Each end of a toy's row of three LR6 cells needs a terminal that joins one cell to a soldered wire; with two per toy, that makes 400,000 a year. It slides into a slit in a plastic bay, 10 mm wide at the bottom and 10.2 mm wide 8 mm higher, 0.45 mm thick and about 12 mm deep, whose 1.6 mm floor has a 4 × 1 mm hole in the middle of the slit. The cell's axis lies 7.2 mm above that floor. At one terminal the cell's plus pip, which may be only 1 mm high, must be reached although the cell's shoulder can stop 1.55 mm from the slit's back. The other carries a soldered coil spring of 3.8 mm inside diameter. Currents reach 1 A, and cells are levered in and out with some force.

Stamping from 0.4 mm DC01 strip suits the numbers and the thin slit; nickel plating keeps the contact bright and solderable. The plate is 10 mm wide and 11.5 high.

A dimple 0.5 mm high sits 7.2 mm up, on the cell's axis. With the plate it reaches 0.9 mm from the slit's back. The shortest pip comes to 1.55 − 1.0 = 0.55 mm, so they touch with 0.35 to spare. The dimple's base is 3.6 mm across and centres the 3.8 mm spring, so one part serves both ends.

A barb on each edge stands out 0.15 mm, which makes 10.3 mm over both. They sit 8 mm up, where the slit is 10.2 mm wide, so each bites barely 0.05 mm into it. Barbs alone could let a jammed cell drag the plate out, so the 3.6 mm tail goes through the floor and is folded over behind it. The Ø1.5 eye in the tail takes the wire, and before that the die's pilot.

The part in build123d (millimetres):

```python
"""End contact. y runs up from the bay's floor, and z from the slit's back toward the cell.

CELL_Y and BAY_FLOOR are places in the whole toy; only the distance between them counts here.
"""

import math
from build123d import *

PLATE = 1.6  # the bay's floor
PIN_DRAFT = 0.6
CELL_PITCH, CELL_Y = 15.2, -26.4
BAY_FLOOR = -19.2
CONTACT_T = 0.4
CONTACT_W = 10
CONTACT_H = 11.5
CONTACT_BARB = 0.15
CONTACT_TAIL, CONTACT_EYE, CONTACT_EYE_D, FOLD_R = (3.6, 6.2), (0, -4.6), 1.5, 0.2  # the eye takes the die's pilot, then the wire
DIMPLE_D, DIMPLE_H = 2.6, 0.5  # reaches the shortest plus pip past the bay's lips, and centres a spring


def tan(degrees):
    return math.tan(math.radians(degrees))


def across(y):
    """The plane at height y, seen from below."""
    return Plane.XZ.offset(-y)


def level(z):
    return Plane.XY.offset(z)


def post(u, v, d, root, tip, on=across, draft=PIN_DRAFT):
    """A drafted boss or cored hole that is d across at its tip."""
    start, end = (on(w).from_local_coords((u, v, 0)) for w in (root, tip))
    plane, length = Plane(start, x_dir=on(0).x_dir * 0.8 + on(0).y_dir * 0.6, z_dir=end - start), abs(tip - root)
    return Solid.make_cone(d / 2 + length * tan(draft), d / 2, length, plane) if draft else Solid.make_cylinder(d / 2, length, plane)


def beyond(plane):
    """All that lies on the side of a plane to which its normal points."""
    return Solid.make_box(500, 500, 250, plane.shift_origin(plane.from_local_coords((-250, -250, 0))))


def behind(y):
    return beyond(across(y))


def turned(profile, plane, axis, arc=360):
    """A profile of (u, v) points on a plane, revolved about an axis."""
    return Solid.revolve(Face(plane * Wire.make_polygon(profile)), arc, axis)


def contact_outline(width):
    """A contact in the flat: its lower edge lies on y = 0, and a barb on each side bites into its slit."""
    x, (tail_w, tail_l) = width / 2, CONTACT_TAIL
    right = [(tail_w / 2 - 0.5, -tail_l), (tail_w / 2, 0.5 - tail_l), (tail_w / 2, 0),
             (x - 0.6, 0), (x, 0.6), (x, 6), (x + CONTACT_BARB, 8), (x + CONTACT_BARB, 8.6), (x, 8.8), (x, CONTACT_H - 0.6), (x - 0.6, CONTACT_H)]
    return right + [(-u, v) for u, v in reversed(right)]


def dimples(width):
    return [(x, BAY_FLOOR - CELL_Y) for x in ((0,) if width == CONTACT_W else (-CELL_PITCH / 2, CELL_PITCH / 2))]


def flat_contact(width):
    with BuildPart() as plate:
        with BuildSketch():
            Polygon(*contact_outline(width), align=None)
            with Locations(CONTACT_EYE):
                Circle(CONTACT_EYE_D / 2, mode=Mode.SUBTRACT)
        extrude(amount=CONTACT_T)
        add([post(x, y, DIMPLE_D, CONTACT_T, CONTACT_T + DIMPLE_H, level, 45) for x, y in dimples(width)])
        add([post(x, y, DIMPLE_D, 0, DIMPLE_H, level, 45) for x, y in dimples(width)], mode=Mode.SUBTRACT)
    return plate.part


FOLD_L = math.pi / 2 * (FOLD_R + CONTACT_T / 2)
FOLDED = Location((0, -PLATE, -FOLD_R), (90, 0, 0)) * Pos(0, PLATE + FOLD_L, FOLD_R)  # takes a tail's end from the flat to its place
width = CONTACT_W

flat, half = flat_contact(width), CONTACT_TAIL[0] / 2
with BuildPart() as plate:
    add([flat - behind(-PLATE), FOLDED * (flat & behind(-PLATE - FOLD_L))])
    add(turned([(-half, 0), (half, 0), (half, CONTACT_T), (-half, CONTACT_T)], across(-PLATE), Axis((0, -PLATE, -FOLD_R), (1, 0, 0)), 90))

result = plate.part
```
